Design the adapter between a gripper and a robot's tool face. z = 0 is the tool face.

The robot offers ISO 9409-1 features: a 31.5 H7 recess 6.2 mm deep, a 6 H7 pin hole 6 mm deep on a 50 mm circle at 90°, M6 threads on that circle at 45°, 135°, 225° and 315°, and two more M6 on 63 mm at 0° and 180°. Centring and pin must be true to each other within 0.02 mm.

The gripper's frame stands at z = 6 with M3 threads at x = ±7, y = ±25.5. Its covers begin just above z = 6 and hide everything within 21 mm of the axis in x, widening to 28 mm higher up. The user must be able to take the gripper off without opening them.

A 4.2 kg part is held 160 mm from the tool face. Stay within 85 mm across. We build 1,000 a year.

The M6 threads on the 50 mm circle lie 17.7 mm from the axis in x, under the covers. The pair on 63 mm lies at 31.5 mm, and a key passes the covers there. So two M6 hold the gripper. The part's weight gives 4.2 × 9.81 × 0.16 = 6.6 N m, which two M6 on a 76 mm disc hold easily.

The frame's four M3 go in from the robot's side, countersunk flush, before the gripper is mounted.

A pilot of 31.46 mm, 3 mm long, centres the disc. The 5.98 mm hole takes a pressed 6 mm pin that sets the angle. Pilot and pin hole keep the 0.02 mm position, so both enter together.

The disc is 6 mm thick with a 20 mm hole in the middle. It is round and simple, so it is turned from 6061-T6 bar, drilled and reamed in the same chucking, and anodised black.

CAD program (FreeCAD, mm):

```python
"""Gripper coupling."""

import FreeCAD as App
import Part
from FreeCAD import Vector

CLEAR = {2: 2.4, 2.5: 2.9, 3: 3.4, 4: 4.5, 5: 5.5, 6: 6.6}  # ISO 273 medium
SINK = 2.24  # head of an ISO 10642 screw, in diameters
FIT = 0.04  # comes off a pilot
PRESS = 0.02  # comes off the hole for a pin
EDGE = 0.4  # lead-in chamfer

ISO_CIRCLE = 50
ISO_WIDE_CIRCLE = 63
ISO_RECESS = 31.5
ISO_PIN = 6
COUPLING_D, COUPLING_THICK = 76, 6


def drill(places, d, sink=0):
    """Cutters for like through holes; sink is the diameter of a 90 degree countersink in the underside."""
    cutters = []
    for x, y in places:
        cutters.append(Part.makeCylinder(d / 2, COUPLING_THICK + 1, Vector(x, y, -0.5)))
        if sink:
            cutters.append(Part.makeCone(sink / 2 + 0.1, 1, sink / 2 - 0.9, Vector(x, y, -0.1)))
    return cutters


def contour(profile):
    """A half section given as corners (diameter, z) or (diameter, z, chamfer), as points in the XZ plane."""
    corners, points = [Vector(row[0] / 2, 0, row[1]) for row in profile], []
    for k, (row, here) in enumerate(zip(profile, corners)):
        if len(row) > 2:
            for other in (corners[k - 1], corners[(k + 1) % len(corners)]):
                points.append(here + (other - here).normalize() * row[2])
        else:
            points.append(here)
    return points


def turn(profile):
    points = contour(profile)
    half = Part.Face(Part.makePolygon(points + points[:1]))
    return half.revolve(Vector(0, 0, 0), Vector(0, 0, 1), 360)


COUPLING_PROFILE = [
    (20, -3, EDGE),
    (ISO_RECESS - FIT, -3, 0.5),
    (ISO_RECESS - FIT, 0),
    (COUPLING_D, 0, 0.5),
    (COUPLING_D, COUPLING_THICK, 1),
    (20, COUPLING_THICK, EDGE),
]
FRAME_FEET = [(x, y) for x in (-7, 7) for y in (-25.5, 25.5)]

# ISO 9409-1: pilot and pin of the 50 pattern, two M6 of the 63 pattern
tool_screws = drill([(ISO_WIDE_CIRCLE / 2, 0), (-ISO_WIDE_CIRCLE / 2, 0)], CLEAR[6])  # a key reaches them past the covers
tool_pin = drill([(0, ISO_CIRCLE / 2)], ISO_PIN - PRESS)
frame_screws = drill(FRAME_FEET, CLEAR[3], sink=3 * SINK)

coupling = turn(COUPLING_PROFILE).cut(tool_screws + tool_pin + frame_screws)

result = coupling
Part.show(result)
```
